- Middle rail of a guardrail hoop on a mine truck's deck. It stops a person from slipping through under the top rail.
- It runs level between the hoop's two upright legs, at half their height.
- Legs: steel tube 42 mm outside, 4 mm wall, with axes 1,660 mm apart. Datum: the axis of one leg.
- Load: 1 kN at mid-length, in any direction.
- Outdoors, with vibration from the engine.
- 200 a year are needed.

This is a beam 1,618 mm long between the legs' faces. With 1 kN in the middle and no help from the end welds, it bends with 0.40 kN m. Tube of 34 x 4 mm has a section modulus of about 2,540 mm³, so the stress is 160 MPa, which suits S355.

I keep the tube thinner than the 42 mm legs. It then lands wholly on their round faces, and a weld fits round it.

Both ends are coped to the leg's radius of 21 mm, with 0.15 mm of room for the fit. Plain square saw cuts would touch the leg only along its crown, and the weld would have to bridge up to about 9 mm at the sides. That is over twice the tube's 4 mm wall, too wide for a sound fillet weld, and the engine's vibration would crack a poor one. The tube is sawn to 1,660 mm; coped, it is 1,635 mm long from tip to tip and still 1,618 mm between the bottoms of the copes. That adds an operation to both ends of 200 rails, but a person's weight may hang on these welds.

The tips reach over 8 mm past the legs' faces, so the rail can't go in level from the side between standing legs. It goes in with one end high, tilted by 10 degrees: it then reaches only about 1,610 mm across, and passes between the faces. Between the legs it is turned level, for which they spring apart by less than 0.1 mm.

The model, in CadQuery:

```python
"""Side knee rail, along z. z = 0 is the face of the leg that it meets, 21 mm from the leg's axis; the coped tips reach past it."""

import cadquery as cq

RAIL_D = 42
RAIL_WALL = 4
SIDE_SPAN = 1660  # two hoops a side
WELD_GAP = 0.15


def knee_rail(span):
    """Sawn to the legs' spacing, then coped at both ends round the legs' axes, which lie along y."""
    d = 34
    tube = (
        cq.Workplane("XY", origin=(0, 0, -RAIL_D / 2))
        .circle(d / 2)
        .circle(d / 2 - RAIL_WALL)
        .extrude(span)
    )
    legs = (
        cq.Workplane("XZ")
        .pushPoints([(0, -RAIL_D / 2), (0, span - RAIL_D / 2)])
        .circle(RAIL_D / 2 + WELD_GAP)
        .extrude(RAIL_D, both=True)
    )
    return tube.cut(legs)


result = knee_rail(SIDE_SPAN)
```
